In a robot finger, a crank pushes and pulls a rod through a small pivot. We need the pin, thirty a year.

Take the crank's outer face as zero. The crank is nylon, 5 mm thick, with a reamed 4 mm hole right through; its back is reachable. The rod's boss begins 0.5 mm out from that face and ends at 8.5. It holds two ball bearings, 4 × 8 × 3, whose inner rings are 5.2 mm across. One stands from 1.1 to 4.1 mm, the other from 5.5 to 8.5, with a loose spacer ring between their inner rings. The boss is open to 7.9 mm in diameter on the crank's side.

The rod loads the pivot with up to 76 N, in either direction, while the crank swings through about 106°. The pin must not turn or work loose in the nylon, and both bearings must be held without end play.

The nylon must be squeezed, not just filled, or the swinging load will work the pin loose. So the pin has a 7.4 mm flange on the crank's face and is pulled against it by a screw and washer from behind. Its stub is 4.5 mm long in a 5 mm crank, so the washer bears on nylon and never on the stub.

Next to the flange a 5.2 mm collar touches only the first bearing's inner ring. The 3.99 mm journal ends at 8.3 mm, 0.2 short of the outer bearing, so the end screw clamps rings and spacer tight against the collar.

Both ends are tapped M2.5, 6.2 mm deep. The load acts about 4.8 mm out, so the hollow root sees 76 × 4.8 / 5.1 mm³ = 72 MPa, well within 303 stainless.

Every surface is round about one axis, so it is turned from bar in two set-ups.

The model, in CadQuery:

```python
"""Crank pin."""

import cadquery as cq

CRANK_T = 5
PIN_D, PIN_PLAY, PIN_THREAD, PIN_FLANGE, COLLAR_D, COLLAR_T = 4, 0.01, 6.2, (7.4, 0.8), 5.2, 1.1
CRANK_STUB = CRANK_T - 0.5
CRANK_BOSS = 8
BOSS_GAP = 0.5
END_ROOM = 0.2  # the journal ends this far short of the outer bearing's face, so that the end screw clamps the inner rings and their spacer
INNER_RECESS = COLLAR_T - BOSS_GAP
CRANK_JOURNAL = CRANK_BOSS - INNER_RECESS
PITCH = {2: 0.4, 2.5: 0.45, 3: 0.5, 4: 0.7, 6: 1}


def barrel(d, start, end):
    """A cylinder along z."""
    return cq.Workplane("XY", origin=(0, 0, min(start, end))).circle(d / 2).extrude(abs(end - start))


def turned(profile):
    """A half section (radius, z), revolved about z."""
    return cq.Workplane("XZ").polyline(profile).close().revolve(360, (0, 0, 0), (0, 1, 0))


def pin_end(journal):
    return COLLAR_T + journal - END_ROOM


def pin_profile(journal, stub):
    """Outside of a pivot pin: stub, flange, collar, journal. The flange bears on the crank's outer face at z = 0."""
    stub_r, r, end, (flange, flange_t) = PIN_D / 2 - 2 * PIN_PLAY, (PIN_D - PIN_PLAY) / 2, pin_end(journal), PIN_FLANGE
    return [(stub_r - 0.3, -stub), (stub_r, 0.3 - stub), (stub_r, 0), (flange / 2, 0), (flange / 2, flange_t), (COLLAR_D / 2, flange_t), (COLLAR_D / 2, COLLAR_T),
            (r, COLLAR_T), (r, end - 0.3), (r - 0.3, end)]


journal = CRANK_JOURNAL
stub = CRANK_STUB

end = pin_end(journal)
result = (
    turned([(0, -stub), *pin_profile(journal, stub), (0, end)])
    .cut(barrel(2.5 - PITCH[2.5], -stub, end))
    .cut(barrel(2.5, -stub, PIN_THREAD - stub))
    .cut(barrel(2.5, end - PIN_THREAD, end))
)
```
